In a fishing reel's drag, a lever turns a cam, and this part turns the cam's rise into a straight pull on a shaft through an adjusting knob.

Datum: the plane where it meets the ramps at mid-lobe, outward positive.
- Cam: two opposite ramps, 180° apart, of 3.6 mm lead, usable between 11 and 17 mm diameter.
- Shaft: 4.97 mm with flats 4.04 mm apart. It does not turn. The flats end in a shoulder at −0.16 mm, which must stop the part after 0.56 mm of tightening.
- Knob: flat underside at +7.05 mm, with a nose 8 mm across and 2.7 mm long that carries an 8 × 1.5 mm O-ring. The ring must be squeezed, to hold the setting and keep out spray.
- The lever's bore round it: 22.6 mm.
- Thrust: up to 1,035 N while sliding. Greased, salt air.
- 3,000 a year.

It slides under load on steel ramps, so it is 420 stainless, turned, milled, broached and hardened.

Two solid lobes, 3.2 mm wide and 2 mm high, carry the thrust. Their faces follow the cam's own 3.6 mm helix, so they lie flat on the ramps at every lever angle. Contact from 11 to 17 mm diameter gives about 19 mm², or 54 MPa at 1,035 N.

The flatted hole, 5.1 mm with 4.15 mm across, keeps the part from turning with the cam. The middle is recessed to +0.4 mm, which leaves the required 0.56 mm to the shaft's shoulder.

On the outer side, a pocket 10.4 mm wide and 2.9 mm deep takes the knob's nose. It leaves 1.2 mm for the 1.5 mm O-ring, a squeeze of 20%. Round the pocket a 20 mm rim gives the knob its seat, 1.3 mm clear of the lever's bore.

The part in FreeCAD (millimetres):

```python
"""Cam follower. Two solid lobes lie on the cam's ramps with faces of the same helix, whose middles are on z = 0."""

import FreeCAD as App
import Part
from FreeCAD import Vector

SHAFT_D = 5
SHAFT_FLATS = 4
STRIKE, LEVER_SWING = 4, 71  # degrees from upright: the lever as it stands, and at either end of its swing
CAM_Z = 33
CAM_D = 19
CAM_BORE = 11
CAM_T = 2
CAM_LEAD = 3.6
FOLLOWER_D, FOLLOWER_RIM_D, FOLLOWER_BOSS_D, FOLLOWER_RECESS = 17, 20, 8, (10.4, 0.4)
LOBE_W, LOBE_H, LOBE_ANGLE = 3.2, 2, 25
KNOB_Z = 42.8
KNOB_NOSE_L = 2.7
ORING_ROOM_D = 10.4


def cam_lift(angle):
    return CAM_LEAD * angle / 360


LIFT = cam_lift(LEVER_SWING + STRIKE)
FOLLOWER_Z = CAM_Z + CAM_T + LIFT


def helical_faces(body, start, end, depth):
    """Cuts away what lies over (or, by a negative depth, under) two opposite ramps that pass through the x axis."""
    rails = [
        Part.makeHelix(CAM_LEAD, cam_lift(end - start), r).Edges[0]
        for r in (CAM_BORE / 2 - 1, CAM_D / 2 + 1)
    ]
    ramp = Part.makeRuledSurface(*rails)
    for lobe in (0, 180):
        waste = ramp.extrude(Vector(0, 0, depth))
        waste.rotate(Vector(0, 0, 0), Vector(0, 0, 1), lobe + start)
        waste.translate(Vector(0, 0, cam_lift(start)))
        body = body.cut(waste)
    return body


def follower_hole(height):
    x, y = SHAFT_D + 1.1, SHAFT_FLATS + 0.15
    flats = Part.makeBox(x, y, height, Vector(-x / 2, -y / 2, 0))
    return Part.makeCylinder((SHAFT_D + 0.1) / 2, height).common(flats)


def lobes():
    length = FOLLOWER_D + 2
    bar = Part.makeBox(length, LOBE_W, 2 * LOBE_H, Vector(-length / 2, -LOBE_W / 2, -LOBE_H))
    boss = Part.makeCylinder(FOLLOWER_BOSS_D / 2, 2 * LOBE_H, Vector(0, 0, -LOBE_H))
    shape = boss.fuse(bar).removeSplitter()
    corners = [
        e for e in shape.Edges
        if e.BoundBox.ZLength > LOBE_H and abs(e.CenterOfMass.x) < FOLLOWER_BOSS_D
    ]
    return shape.makeFillet(2.2, corners)


top, r, (recess, deep) = KNOB_Z - FOLLOWER_Z, FOLLOWER_D / 2, FOLLOWER_RECESS
profile = [
    (0, deep),
    (recess / 2, deep),
    (recess / 2, -deep),
    (r, -deep),
    (r, top - 1.5),
    (FOLLOWER_RIM_D / 2, top - 1.5),
    (FOLLOWER_RIM_D / 2, top),
    (ORING_ROOM_D / 2 + 0.3, top),
    (ORING_ROOM_D / 2, top - 0.3),
    (ORING_ROOM_D / 2, top - KNOB_NOSE_L - 0.2),
    (0, top - KNOB_NOSE_L - 0.2),
]
outline = Part.makePolygon([Vector(x, 0, z) for x, z in profile + profile[:1]])
body = Part.Face(outline).revolve(Vector(0, 0, 0), Vector(0, 0, 1), 360)
body = body.cut(Part.makeCylinder(FOLLOWER_D, 2 * LOBE_H, Vector(0, 0, -LOBE_H)).cut(lobes()))
body = helical_faces(body, -LOBE_ANGLE, LOBE_ANGLE, -LOBE_H)

result = body.cut(follower_hole(top)).removeSplitter()
Part.show(result)
```
